Eight of these blades go on each drone, 1,200 a year, in pairs on rotors that turn clockwise seen from above; a pair should lift 27 N at 3,750 rpm and 58 N at 5,500. Each pivots 22 mm from the rotor's axis on a 5 mm screw, in a bronze bush 10 mm across and 8 mm long, between washers 8 mm apart, with a fixed post 18 mm from the pivot towards the axis. The next rotor's axis is 593 mm away and carries blades of the same reach, so the tips must stay well inside half that distance, in dry weather from 0 to 40 °C.

A thin twisted blade is slow to mill, and 1,200 a year pay for a mould. I take PA6-GF30, stiff enough to hold its pitch. The tip is 255 mm from the pivot, or 277 from the axis, which leaves 39 mm to the next rotor's tips.

The chord is widest, 53 mm, at 55 mm out, and tapers to 14 mm. Pitch falls from 19° to 7°, because the tip moves faster. Edges are about 0.9 mm at their thinnest, so that the mould fills.

The eye is 20 mm across and 8 mm high, with a 9.96 mm bore to grip the bush. A blade of about 28 g pulls 1.03 kN at 5,500 rpm, 13 MPa on average across the eye. The gate is trimmed to a flat on the butt, away from the aerofoil.

The neck is the weak place: lift alone would bend it to about 80 MPa at full speed, before centrifugal pull relieves it. It needs a fatigue test.

The part in CadQuery (millimetres):

```python
"""Blade CW."""

from math import radians, sin, tan
import cadquery as cq

ROOT_D, ROOT_T, ROOT_EDGE = 20, 8, 1.1                  # a blade pulls 1.03 kN at 5,500 rpm: 39 MPa at the bore of its eye, 18 in hover
BUSH_D = 10
BUSH_PRESS = 0.04
GATE_FLAT = ROOT_D / 2 - 0.3        # where the gate is trimmed off the root
BLADE_ROWS = [(5.2, 8.4, -8.4, 0, 4.4, 4.2, 0), (12, 9.6, -10, 1, 4.4, 4, 0), (21, 11, -13, 7, 4.4, 2.8, 0.2), (36, 15, -24, 15, 4, 1.3, 0.9),
              (55, 18, -32, 19, 3.8, 0.9, 1.6), (80, 17.5, -30, 16.5, 3.4, 0.9, 1.7), (115, 15.5, -24.5, 13.5, 2.9, 0.9, 1.4),
              (160, 12.5, -18.5, 10.5, 2.3, 0.9, 1), (210, 9.5, -12.5, 8.5, 1.8, 0.9, 0.6), (255, 7, -7, 7, 1.3, 0.9, 0.3)]
BLADE_L = BLADE_ROWS[-1][0]


def aerofoil(row, face):
    """Points along the chord, from the leading edge: the back (face 1), the camber line (0) or the belly (-1)."""
    x, lead, trail, pitch, thick, land, camber = row
    points = []
    for u in (0, 0.08, 0.2, 0.35, 0.55, 0.78, 1):
        y = lead + (trail - lead) * u
        depth = land + (thick - land) * sin(radians(180 * u ** 0.66))
        points.append(cq.Vector(x, y, y * tan(radians(pitch)) + 4 * camber * u * (1 - u) + face * depth / 2))
    return points


def blade_stations(count=29):
    """The rows at even steps along the blade, on curves that never overshoot them."""
    rates = [[(v - u) / (b[0] - a[0]) for u, v in zip(a, b)] for a, b in zip(BLADE_ROWS, BLADE_ROWS[1:])]
    slopes = [rates[0], *([2 * p * q / (p + q) if p * q > 0 else 0 for p, q in zip(a, b)] for a, b in zip(rates, rates[1:])), rates[-1]]
    rows = []
    for i in range(count):
        x = BLADE_ROWS[0][0] + (BLADE_L - BLADE_ROWS[0][0]) * i / (count - 1)
        k = max(j for j, row in enumerate(BLADE_ROWS[:-1]) if row[0] <= x)
        h = BLADE_ROWS[k + 1][0] - BLADE_ROWS[k][0]
        t = (x - BLADE_ROWS[k][0]) / h
        rows.append([(1 + 2 * t) * (1 - t) ** 2 * a + t * (1 - t) ** 2 * h * p + t * t * (3 - 2 * t) * b + t * t * (t - 1) * h * q
                     for a, b, p, q in zip(BLADE_ROWS[k], BLADE_ROWS[k + 1], slopes[k], slopes[k + 1])])
    return rows


def chord_curve(points):
    return cq.Edge.makeSpline(points, parameters=list(range(len(points))))


def make_blade_ccw(bore=BUSH_D - BUSH_PRESS):
    sections = []
    for row in blade_stations():
        back, belly = aerofoil(row, 1), aerofoil(row, -1)
        sections.append(cq.Wire.assembleEdges([chord_curve(back), cq.Edge.makeLine(back[-1], belly[-1]),
                                               chord_curve(belly[::-1]), cq.Edge.makeLine(belly[0], back[0])]))
    gate = (
        cq.Workplane("XY")
        .box(ROOT_D, 2 * ROOT_D, 2 * ROOT_T)
        .translate((-GATE_FLAT - ROOT_D / 2, 0, 0))
    )
    return (
        cq.Workplane("XY")
        .cylinder(ROOT_T, ROOT_D / 2)
        .edges("%CIRCLE")
        .chamfer(ROOT_EDGE)
        .cut(gate)
        .faces(">Z")
        .workplane(origin=(0, 0, 0))
        .hole(bore)
        .union(cq.Workplane(obj=cq.Solid.makeLoft(sections)))
    )


result = make_blade_ccw().mirror("XZ")
```
